We need a cover for the upper half of the wrist's head, to keep dirt and knocks off it inside the swinging fork. A matching lower cover meets it in the level plane in front.

Datum is the swing axis, with left and right counted from the arm's middle plane. The head is a 136 mm cylinder that ends 76 mm to the right. On the left it flares to radius 76 mm at 30 mm and 104 mm at 52 mm. A neck at least 126 mm thick leaves it toward the rear. The head has one M5 thread for you, 45° above straight ahead and 34 mm to the right.

The fork sweeps round all this at radius 78 mm as far as 6 mm left, then opens to 88 mm at 27 mm and 114 mm at 46 mm. There is no load but its own weight and a hose washing it. 400 a year.

Only 10 mm lies between head and fork, so the cover is a thin shell that follows the head. At 3 mm thick it lies on the cylinder and has an outer radius of 71 mm, which leaves 7 mm to the fork. Over the flare it stands 1 to 2.7 mm off the casting, since a cast surface varies, and there the fork's nearest edge passes it at 4 mm.

The double curve and the thin wall suit injection-moulded ABS; folded sheet could not follow the flare. The wall is not even, though: over the flare it goes from 2.6 to 4 mm, without a step, and its surface may sink a little at the thickest band, which does this cover no harm. The shell wraps at most 138°, less than half a turn, so it comes straight off its core.

Toward the rear, the right-hand part stops 14 mm behind the axis. From there the edge slants back along the flare, and a cut of 65 mm radius clears the neck by 2 mm. The front edge stops just short of the level plane, to leave a fine joint. One drilled 5.5 mm hole takes the screw.

The model, in FreeCAD:

```python
"""Upper guard. z runs to the left along the swing axis, from the arm's middle plane; x points 69.1° above straight ahead, through the shell's middle."""

import math
import FreeCAD as App
import Part
from FreeCAD import Vector

ORIGIN, AXIS = Vector(0, 0, 0), Vector(0, 0, 1)
CLEARANCE = {5: 5.5}


def outline(corners):
    """A closed wire in the xz plane through corners (x, z), or (x, z, fillet)."""
    points, ends, edges = [Vector(c[0], 0, c[1]) for c in corners], [], []
    for k, (p, c) in enumerate(zip(points, corners)):
        if len(c) < 3:
            ends.append((p, None, p))
            continue
        come = (p - points[k - 1]).normalize()
        go = (points[(k + 1) % len(points)] - p).normalize()
        half, size = come.getAngle(go) / 2, c[2]
        run = size * math.tan(half)
        middle = p + (go - come).normalize() * (size / math.cos(half) - size)
        ends.append((p - come * run, middle, p + go * run))
    for (a, middle, b), (c, _, _) in zip(ends, ends[1:] + ends[:1]):
        if middle is not None:
            edges.append(Part.Arc(a, middle, b).toShape())
        edges.append(Part.LineSegment(b, c).toShape())
    return Part.Wire(edges)


HEAD = 136  # the wrist body's head, diameter
SPOOL = [(68, 8), (76, 30), (104, 52)]  # the head's flare: r, y
GUARD_T = 3
GUARD_Y = (-62, 52)
GUARD_WRAP = 138
GUARD_NECK = 65
GUARD_DRAFT = 0.3
GUARD_SCREW = (45, -34)  # angle from the front, y


def guard_outside():
    rim, t = SPOOL[2][0] + 1 + GUARD_T, GUARD_T
    return [(rim, GUARD_Y[1]), (rim, SPOOL[2][1] - 3), (SPOOL[1][0] + 3.5, SPOOL[1][1] - 5, 28), (HEAD / 2 + t, SPOOL[0][1] - 4, 36), (HEAD / 2 + t, GUARD_Y[0])]


def guard_at(side):
    """The angle on the wrist body; the two halves meet at its front."""
    return side * (GUARD_WRAP / 2 + 0.1)


def guard_hole(side):
    depth = GUARD_T + 2
    top = HEAD / 2 + GUARD_T + 0.5
    hole = Part.makeCylinder(CLEARANCE[5] / 2, depth, Vector(top - depth, 0, GUARD_SCREW[1]), Vector(1, 0, 0))
    hole.rotate(ORIGIN, AXIS, side * GUARD_SCREW[0] - guard_at(side))
    return hole


def guard_moulding(side):
    """A shell that lies on the spool of the wrist body's head, from its front round to the neck; z is the swing axis."""
    r, (y0, y1), body = HEAD / 2, GUARD_Y, -guard_at(side)
    inside = [(r, y0 + GUARD_DRAFT), (r, 0), (SPOOL[0][0] + 1.5, SPOOL[0][1] - 1), (SPOOL[1][0] + 1, SPOOL[1][1] - 3), (SPOOL[2][0] + 1, SPOOL[2][1] - 1.5), (SPOOL[2][0] + 1, y1 - GUARD_DRAFT)]
    section = Part.Face(outline(inside + guard_outside()))
    section.rotate(ORIGIN, AXIS, -GUARD_WRAP / 2)
    shell = section.revolve(ORIGIN, AXIS, GUARD_WRAP)

    neck = Part.makeCylinder(GUARD_NECK, 200, ORIGIN, Vector(-1, 0, 0))
    neck.rotate(ORIGIN, AXIS, body)

    corners = [(-14, y0 - 1), (-14, -10), (-80, y1 - 8), (-120, y1 - 3), (-120, y0 - 1)]
    points = [Vector(x, -200, z) for x, z in corners]
    room = Part.Face(Part.makePolygon(points + points[:1])).extrude(Vector(0, 400, 0))
    room.rotate(ORIGIN, AXIS, body)

    return shell.cut(neck).cut(room)


side = -1

guard = guard_moulding(side).cut(guard_hole(side))

result = guard.removeSplitter()
Part.show(result)
```
